Hot castor oil must not leak past a live 3 mm rivet where it leaves a capacitor through the steel lid. The rivet has a 12 mm shoulder covered with paper, and with the paper's top as datum the lid's underside is 2.2 mm up when the stack is closed, flat to 5.2 mm radius and then sloping down by 1.5 mm to 8 mm radius. A plastic spigot, 6.2 mm across with four keys 1.6 mm wide and 8 mm across, comes down through the lid to 1.2 mm; inside it a 4.4 mm bore runs up to 5.2 mm. This part fills that space as a seal, and must keep the surface path between lid and rivet above 6 mm in air. Yearly need: 80,000.

Oil can creep along two faces, the lid and the rivet, and paper under the part will not stop it. The seal must therefore press on both. I compression mould it in silicone, which stays elastic at the can's temperature.

The body is 12 mm across, as wide as the shoulder, and 2.64 mm high when free. Closing the stack to 2.2 mm squeezes it by 17 %. The bore is 2.7 mm, so it grips the 3 mm rivet. The top edge follows the slope of the lid.

A pocket with the outline of the spigot and its keys lets the plastic sink in. From its floor a 4.4 mm neck rises 4 mm round the rivet. Without the neck the path from lid to rivet would be under 3 mm; with it, the path runs down the spigot, in, up the neck and across, 6.6 mm in all.

The part in FreeCAD (millimetres):

```python
"""Gasket. At its free size: it grips the rivet, and is squeezed between shoulder and boss."""

import FreeCAD as App
import Part
from FreeCAD import Vector

COVER_T = 0.3
BOSS_TOP, BOSS_FOOT, BOSS_H = 5.2, 8, 1.5
SPIGOT_R = 3.1
SPIGOT_H = 1.3
KEY_R = 4
KEY_W = 1.6
KEY_PLAY = 0.1
GASKET_R, GASKET_H, GASKET_BITE, GASKET_GRIP, NECK_R, NECK_H = 6, 2.2, 0.22, 0.15, 2.2, 4
RIVET_D = 3


def keyed_spigot(play=0):
    """A bushing's spigot with its four keys."""
    length, width = 2 * (KEY_R + play), KEY_W + 2 * play
    keys = Part.makeBox(length, width, SPIGOT_H, Vector(-length / 2, -width / 2, 0))
    upright = [e for e in keys.Edges if e.BoundBox.ZLength > SPIGOT_H / 2]
    keys = keys.makeFillet(KEY_PLAY + play, upright)
    spigot = Part.makeCylinder(SPIGOT_R + play, SPIGOT_H)
    for turn in (0, 90):
        spigot = spigot.fuse(keys.rotated(Vector(0, 0, 0), Vector(0, 0, 1), turn))
    return spigot.removeSplitter()


top, bore = GASKET_H + GASKET_BITE, RIVET_D / 2 - GASKET_GRIP
edge = top - BOSS_H * (GASKET_R - BOSS_TOP) / (BOSS_FOOT - BOSS_TOP)
pocket = GASKET_H + COVER_T - SPIGOT_H
spigot = keyed_spigot()

profile = Part.makePolygon([
    Vector(0, 0, -GASKET_BITE),
    Vector(GASKET_R, 0, -GASKET_BITE),
    Vector(GASKET_R, 0, edge),
    Vector(BOSS_TOP, 0, top),
    Vector(0, 0, top),
    Vector(0, 0, -GASKET_BITE),
])
gasket = Part.Face(profile).revolve(Vector(0, 0, 0), Vector(0, 0, 1), 360)
gasket = gasket.cut(spigot.translated(Vector(0, 0, pocket)))
gasket = gasket.fuse(Part.makeCylinder(NECK_R, pocket + NECK_H)).removeSplitter()
gasket = gasket.cut(Part.makeCylinder(bore, pocket + NECK_H + 2, Vector(0, 0, -1)))

result = gasket
Part.show(result)
```
